A fibre cable hangs on a small zinc anchor, and this part clamps its yarn and jacket there for good.

- Datum: distance from the anchor's shoulder, along the cable, in mm.
- 0 to 4.5: tail 3.1 in diameter, covered by aramid yarn, with grooves 0.15 deep at 1.2 to 2.0 and 2.9 to 3.7.
- 4.5 to 9.0: spigot 2.5 in diameter inside the cable's jacket, which is 3.0 outside. A barb 0.1 high has its step at 8.0, facing the shoulder.
- A soft boot with a 4.1 bore at its mouth is then pushed over the part.
- The cable may be pulled with 90 N.
- The anchor's wall is thin, about 0.6 at the spigot, and must not be crushed.
- Closed by hand press, once.
- 200,000 a year.

Clamping calls for a metal that stays where it is pressed and yields before the thin zinc under it does. Soft copper does that, and tube only has to be cut to length and tumbled.

One ring, 9.0 mm long, covers tail and spigot, so yarn and jacket are clamped in one stroke. Crimped, it is 4.0 mm outside and 3.3 mm inside over the tail, and 3.8 mm outside and 3.1 mm inside over the spigot, which lets the boot pass.

The press forms three beads. Two, each 0.6 mm wide and 0.15 mm deep, push the yarn into the anchor's 0.8 mm grooves, so the yarn has to bend round their edges to slip. The third is 2.0 mm wide and only 0.1 mm deep. It squeezes the jacket just ahead of the barb, and a pull then drags the squeezed part against the barb's step. How much of the 90 N the crimp holds has to be tested.

The yarn needs room of its own. A bore of 3.1 mm all along would equal the tail's diameter, and the first two beads would touch the groove floors at 2.8 mm. So the ring stands off by 0.1 mm all round over the tail, the gap that the grooves leave beside each bead: it is 3.3 mm inside, and 3.0 mm at those two beads. Tube with a 0.35 mm wall keeps the outside at 4.0 mm there, where a 0.45 mm wall would make it 4.2 mm, more than the boot's 4.1 mm mouth. Over the spigot the press closes the ring further, to 3.8 mm outside, so that the third bead, 2.9 mm inside, squeezes the 3.0 mm jacket.

The part in CadQuery (millimetres):

```python
"""Crimp ring. As crimped: two beads press the yarn into the anchor's grooves, and a third presses the jacket onto the barbed spigot."""

import cadquery as cq

PLAY = 0.1
SHANK_L = 8.0
TAIL_D = 3.1
TAIL_L = 4.5
SPIGOT_L = 4.5
SPIGOT_BARB = 0.1
GROOVE_XS, GROOVE_W, BITE = (9.2, 10.9), 0.8, 0.15
CRIMP_D, CRIMP_L = 4.0, TAIL_L + SPIGOT_L
YARN = 0.1  # room for the yarn, all round over the tail


def tube(d_out, d_in, z, length):
    return cq.Workplane("XY", origin=(0, 0, z)).circle(d_out / 2).circle(d_in / 2).extrude(length)


beads = [*((x - SHANK_L + GROOVE_W / 2, GROOVE_W - 2 * PLAY, BITE) for x in GROOVE_XS), (TAIL_L + SPIGOT_L / 2 - 0.3, 2.0, SPIGOT_BARB)]
# outside and bore: the press closes the ring further over the spigot, so that the third bead squeezes the jacket
over_tail, over_spigot = (CRIMP_D, TAIL_D + 2 * YARN), (CRIMP_D - 2 * YARN, TAIL_D)
ring = tube(*over_tail, 0, TAIL_L).union(tube(*over_spigot, TAIL_L, CRIMP_L - TAIL_L))
for z, width, depth in beads:
    d_out, d_in = over_tail if z < TAIL_L else over_spigot
    ring = ring.union(tube(d_in + 2 * depth, d_in - 2 * depth, z - width / 2, width))
    ring = ring.cut(tube(d_out + 2 * depth, d_out - 2 * depth, z - width / 2, width))

result = ring
```
